- Front plate of a welded column, 580 wide and 2,172 high, that carries a vertical slide. 12 a year.
- Datum: foot of the plate, mid-width; z up.
- Welded to its front: two rail bars at x ±195, from z 342 to 1,782, and pads, 130 wide and 60 high, for the ball screw's two bearings at z 1,802 and 602. The upper bearing takes the screw's push. Welded to its back, at z 1,834 to 1,842: the motor's shelf. The screw's axis lies 58 in front and pushes with up to 8 kN.
- The bearings' M10 screws pass right through the pads at x ±42.5, in pairs 22 apart in height at the upper one, single at the lower. Their tips stand out 1 mm behind.
- A belt 20 high runs from the screw to a motor behind the plate, at z 1,867 to 1,887, about 95 wide where it crosses.
- Three M12x1 switches, locked by nuts, at x −85, z 802 and 1,702, and x 85, z 1,657.

The screw's push acts 58 mm in front of the plate, so it brings 8 × 58 = 464 N m as well as thrust. It comes in at the upper pad, where the rail bars end, so there the motor's shelf holds the plate from behind. 12 mm S235 plate takes that: even if only a strip as wide as the pad bends, less the two 14 mm slots in it and with no help from the pad, the stress is 464,000 / (102 × 12² / 6) = 190 MPa, against 235 at yield. It is also thick enough for the switches' fine threads: 12 turns of M12x1.

Everything else is an opening cut by the laser in the same pass as the outline:
- A window 140 × 70 with rounded corners at z 1,879 leaves over 20 mm round the belt, enough to thread it through by hand.
- Four upright slots, 14 × 36, lie behind the bearing pads. Each gives room to the screw tips; at the upper pad one slot covers both screws, which span 32 mm.
- Three holes are tapped for the switches.

The plate itself isn't milled. The bars and pads on it are faced after welding, so its own flatness doesn't reach the slide.

The model, in build123d:

```python
"""Column face, lying on its back: y is the height above the foot, and the front is at z = 12."""

from build123d import *

def grid(xs, ys):
    return [(x, y) for x in xs for y in ys]


BEAM_TOP = 550
GUIDE_35 = dict(w=34, h=29, pitch=80, screw=8, sink=(14, 12), block=(70, 112, 55), under=7.5, holes=50, deep=12)
RAIL_LENGTHS = (4000, 3360)
STRIP = (sum(RAIL_LENGTHS) / 4, 60, 15)
RAIL_Z = BEAM_TOP + STRIP[2]
CARRIAGE_T = 24
CARRIAGE_Z = RAIL_Z + GUIDE_35["block"][2]
COLUMN_W = 580
FACE_T = 12
COLUMN_TOP = 2840
FOOT_Z = CARRIAGE_Z + CARRIAGE_T
COLUMN_Z = FOOT_Z + CARRIAGE_T
LIFT = (-345, 505)
FIXED_Z = 2470
FLOATING_Z = 1270
FLOATING_BOLTS = grid((-42.5, 42.5), (0,))
NUT_BRACKET = (240, 80, 40)
NUT_Z = 1820
LUG_X = 85
LIFT_TRIP = 5
LIFT_SENSORS = [(-LUG_X, NUT_Z + LIFT[0] - LIFT_TRIP), (-LUG_X, NUT_Z + NUT_BRACKET[2] + LIFT[1] + LIFT_TRIP), (LUG_X, NUT_Z + LIFT[1])]
PULLEY_Z = 2522


def outline(points, plane=Plane.XY):
    """A polygon; a corner (x, y, r) is rounded."""
    with BuildSketch() as sketch:
        with BuildLine():
            Polyline(*[p[:2] for p in points], close=True)
        make_face()
        for p in points:
            if len(p) > 2:
                fillet(sketch.vertices().sort_by_distance((p[0], p[1], 0))[0], p[2])
    face = sketch.sketch.face()
    return plane * (face if face.normal_at().Z > 0 else -face)


def panel(w, h, r=0, x=0, y=0, plane=Plane.XY):
    """A rectangle about x, y with corners of radius r."""
    return outline([(x + i * w / 2, y + j * h / 2, *([r] if r else [])) for i, j in ((-1, -1), (1, -1), (1, 1), (-1, 1))], plane)


def boss(d, z0, z1, points=((0, 0),), face=Location(), mode=Mode.ADD):
    with Locations(*[face * Pos(x, y, (z0 + z1) / 2) for x, y in points]):
        Cylinder(d / 2, abs(z1 - z0), mode=mode)


def holes(d, points=((0, 0),), face=Location(), depth=None):
    """Holes into a face: to a depth, or right through."""
    boss(d, -(depth or 3000), 0 if depth else 3000, points, face, Mode.SUBTRACT)


def window(w, h, r, x=0, y=0, plane=Plane.XY, depth=40):
    extrude(panel(w, h, r, x, y, plane), depth, both=True, mode=Mode.SUBTRACT)


def slots(d, length, points, angle=90, plane=Plane.XY, depth=40, both=True):
    with BuildSketch() as sketch:
        with Locations(*points):
            SlotOverall(length, d, rotation=angle)
    extrude(plane * sketch.sketch, depth, both=both, mode=Mode.SUBTRACT)


def shifted(points, x=0, y=0):
    return [(u + x, v + y) for u, v in points]


with BuildPart() as part:
    extrude(panel(COLUMN_W, COLUMN_TOP - COLUMN_Z, y=(COLUMN_TOP - COLUMN_Z) / 2), FACE_T)
    window(140, 70, 15, y=PULLEY_Z + 25 - COLUMN_Z)  # for the belt
    holes(12, shifted(LIFT_SENSORS, y=-COLUMN_Z))
    slots(14, 36, [(x, z - COLUMN_Z) for x, _ in FLOATING_BOLTS for z in (FIXED_Z, FLOATING_Z)])  # room for the tips of the supports' screws

result = part.part
```
